Six blue LEDs behind a transmitter's front panel show which channel is chosen. Something must carry their light to the surface and fill the panel's windows. Sizes are from the channel button's axis and the panel's rear face; 50,000 units a year.

- Windows: six, at 60 degrees, between 11.7 and 16 mm diameter. Each spans 50 degrees, eased by 0.1 mm at its sides, and is split in two by a 2.6 mm round island centred 6.9 mm out.
- Panel surface: about 1.5 mm in front at the axis, sloping 1 degree forward toward the top, and curving back 0.2 mm at 8 mm to either side.
- Button flange: 10 mm across, moving inside.
- Slider flanges come within 8.5 mm of the axis.
- Light baffle: its rim stands 1.4 mm behind the panel. Six fins, 1 mm thick and midway between windows, reach 0.35 mm further forward.
- Unlit fields should look nearly black, and light mustn't stray into the next field.
- No visible fastening or glue.

Twelve loose light pipes would be slow to place, so I join them by one ring behind the panel. It is moulded in smoked polycarbonate, which passes blue light from behind but looks dark when unlit.

The ring runs from 10.6 to 16.4 mm diameter. That clears the button's flange by 0.3 mm and stays just short of the sliders. It is 1.4 mm thick and fills the space between panel and baffle, so those two hold it without glue.

Twelve pads rise from it into the windows with 0.1 mm clearance, and end flush with the panel's sloping surface. The islands between them stay black for the numerals.

The walls of ring, pads and grooves have 1 degree of draft, narrowing toward the front; straight walls would drag in the mould and scuff. At the pads' ends this widens the gap by less than 0.03 mm along the walls, and by up to 0.08 mm at the sharpest corners.

A continuous clear ring would also carry light sideways. Six grooves in its back, 1.1 mm wide and 0.4 mm deep, take the baffle's fins. They key the baffle to the ring, which the windows hold in angle, and cut part of that path; 1 mm of plastic remains, so some glow may reach the next field and needs a look in the dark.

CAD program (FreeCAD, mm):

```python
"""Number ring. z is up and the front faces -y; the button's axis is at x = 0, z = 43.1, and the panel's rear face at y = -11.9."""

import FreeCAD as App
import Part
from FreeCAD import Vector
from math import cos, pi, radians, sin, tan

BODY_Z = 24.7
SEAM_Z = 78.5
HALF_W, TAPER, BELLY = 15, 0.011, 0.00026  # the transmitter's half width at SEAM_Z, and how it falls away below
HALF_D, DEPTH_DRAFT = 14, 1
FULL = 4.5  # exponent of the rounded-square section
GAP = 0.1
DIAL_Z = 43.1
PANEL_BACK = 11.9
FIELDS, FIELD_R0, FIELD_R1, FIELD_ANGLE, NUMERAL_D = 6, 5.95, 7.9, 50, 2.8
RING_R0 = 5.3
RING_R1 = 8.2
RING_T = 1.4
FIN_T = 1
FIN_KEY = 0.4
PAD_L = 3  # past the panel's surface, where the skin cuts the pads off
DRAFT = 1  # degrees, narrowing toward the front


def slope(degrees):
    return tan(radians(degrees))


def half_sizes(z):
    drop = SEAM_Z - z
    return HALF_W - TAPER * drop - BELLY * drop**2, HALF_D - slope(DEPTH_DRAFT) * drop


def section(z, a, b, n, count=40):
    """A rounded square at height z: n = 2 is an ellipse."""
    turns = [2 * pi * k / count for k in range(count)]
    reach = [(abs(sin(t)) ** n + abs(cos(t)) ** n) ** (-1 / n) for t in turns]
    points = [Vector(a * r * sin(t), b * r * cos(t), z) for r, t in zip(reach, turns)]
    curve = Part.BSplineCurve()
    curve.interpolate(Points=points, PeriodicFlag=True, Parameters=[float(k) for k in range(count + 1)])
    return Part.Wire([curve.toShape()])


def skin(low, high):
    heights = [low + (high - low) * k / 3 for k in range(4)]
    return Part.makeLoft([section(z, *half_sizes(z), FULL) for z in heights], True)


def cone(radius, draft, back, length, rise=0):
    """A round that is drawn forward and narrows by its draft. Its seam points down, clear of the pads."""
    shape = Part.makeCone(radius, radius - slope(draft) * length, length)
    turn = App.Rotation(Vector(0, 0, -1), Vector(1, 0, 0), Vector(0, -1, 0), "ZXY")
    shape.Placement = App.Placement(Vector(0, -back, DIAL_Z + rise), turn)
    return shape


def field_sector():
    """A triangle that opens upward from the button's axis, with drafted flanks."""
    top = 2 * FIELD_R1
    ends = []
    for length in (0, PAD_L):
        y = -PANEL_BACK - length
        rise = slope(DRAFT) * length / sin(radians(FIELD_ANGLE / 2))
        reach = (top - rise) * slope(FIELD_ANGLE / 2)
        ends.append([
            Vector(0, y, DIAL_Z + rise),
            Vector(reach, y, DIAL_Z + top),
            Vector(-reach, y, DIAL_Z + top),
        ])
    rear, front = ends
    outlines = [rear, front] + [[rear[k - 1], rear[k], front[k], front[k - 1]] for k in range(3)]
    faces = [Part.Face(Part.makePolygon(outline + outline[:1])) for outline in outlines]
    return Part.Solid(Part.Shell(faces))


def field_pads():
    """Two wings for each channel, either side of the place for its numeral."""
    pads = cone(FIELD_R1, DRAFT, PANEL_BACK, PAD_L).common(field_sector())
    pads = pads.cut(cone(FIELD_R0, -DRAFT, PANEL_BACK, PAD_L))
    pads = pads.cut(cone(NUMERAL_D / 2, -DRAFT, PANEL_BACK, PAD_L, (FIELD_R0 + FIELD_R1) / 2))
    corners = [edge for edge in pads.Edges if edge.BoundBox.YLength > PAD_L / 2]
    return pads.makeFillet(0.15, corners)


def around(shape):
    """One copy of the shape for each field, about the button's axis."""
    return [shape.rotated(Vector(0, 0, DIAL_Z), Vector(0, 1, 0), 360 / FIELDS * k) for k in range(FIELDS)]


pads = [solid for field in around(field_pads()) for solid in field.Solids]
fields = Part.makeCompound(pads).common(skin(BODY_Z, 70))

back = RING_T - PANEL_BACK

# grooves for the baffle's fins
groove_r = FIELD_R1 - 1
half_rear = (FIN_T + GAP) / 2
half_front = half_rear - slope(DRAFT) * FIN_KEY
groove = Part.makeWedge(
    groove_r - 2, back - FIN_KEY, DIAL_Z - half_front, DIAL_Z - half_rear, groove_r - 2,
    groove_r + 2, back, DIAL_Z + half_front, DIAL_Z + half_rear, groove_r + 2,
)

ring = cone(RING_R1, DRAFT, PANEL_BACK - RING_T, RING_T).cut(cone(RING_R0, -DRAFT, PANEL_BACK - RING_T, RING_T))
ring = ring.fuse(fields.Solids).cut(around(groove))

result = ring
Part.show(result)
```
